The arms of a crawler's camera lift pivot and slide on small rollers. Design the pin that carries one roller and fixes it to an arm. Each lift has six, so 720 a year.

Distances from the arm's face:
- Arm: 4 mm plate with an M6 thread right through; at two of the six places the thread is in a rod end welded flush into the plate.
- A hard shim, 6.1 mm bore and 1.5 mm thick, lies on the arm.
- Roller: bronze, 8 mm bore, from 1.6 to 8.2 mm. It must turn freely and stay on.
- The mating plate loads the roller at 6 mm, with up to 400 N when the lift stalls at its stop.
- Parts pass close by, so the head should be low and turned by a thin spanner.
- Wet and gritty; must be removable.

With only 4 mm of plate to screw into, every turn of thread counts. The thread relief therefore sits above the arm, inside the shim, and the M6 thread fills the whole plate. The shim gives the 7.96 mm shoulder a firm seat over that relief.

The relief is 4.6 mm thick and is the weakest section. 400 N at 6 mm makes 2.4 N m, or about 250 MPa. Soft 304 would yield there, so the pin is turned from quenched and tempered 420 bar and passivated.

The shoulder ends at 8.3 mm, which leaves the roller 0.1 mm at each end. A 15 mm head, 2.9 mm thick, keeps it on. Two flats 13 mm apart take a thin spanner; a socket could run on into the shoulder, but grit would pack it, and its key needs room in front of the head.

The rubbing roller and the changing load could unscrew the pin, so it goes in with medium-strength thread lock, which the spanner can still break.

The part in CadQuery (millimetres):

```python
"""Short pin."""

import cadquery as cq

PLATE_T = 4
OUTER_X = 40
RAIL_X = 48
PIN_STEM, SHIM_T = PLATE_T + 0.6, 1.5  # a shim covers the thread's relief, so that the thread fills the arm


def pin_profile(grip):
    """A shoulder screw, M6 with an 8 mm shoulder."""
    return [(0, -PIN_STEM), (3 - 0.6, -PIN_STEM), (3, -PIN_STEM + 0.6), (3, 0), (2.3, 0), (2.3, SHIM_T),
            (3.98, SHIM_T), (3.98, grip + 0.3), (7.5, grip + 0.3),
            (7.5, grip + 3.2 - 0.8), (7.5 - 0.8, grip + 3.2), (0, grip + 3.2)]


SHORT_GRIP = RAIL_X - OUTER_X
PIN_FLATS = 13

profile = pin_profile(SHORT_GRIP)

top = profile[-1][1]
pin = cq.Workplane("XZ").polyline(profile).close().revolve(360, (0, 0), (0, 1))

flat_x = (PIN_FLATS / 2 + 9) / 2
flats = (
    cq.Workplane("XY", origin=(0, 0, top - 2))
    .pushPoints([(flat_x, 0), (-flat_x, 0)])
    .rect(9 - PIN_FLATS / 2, 18)
    .extrude(2)
)

result = pin.cut(flats)
```
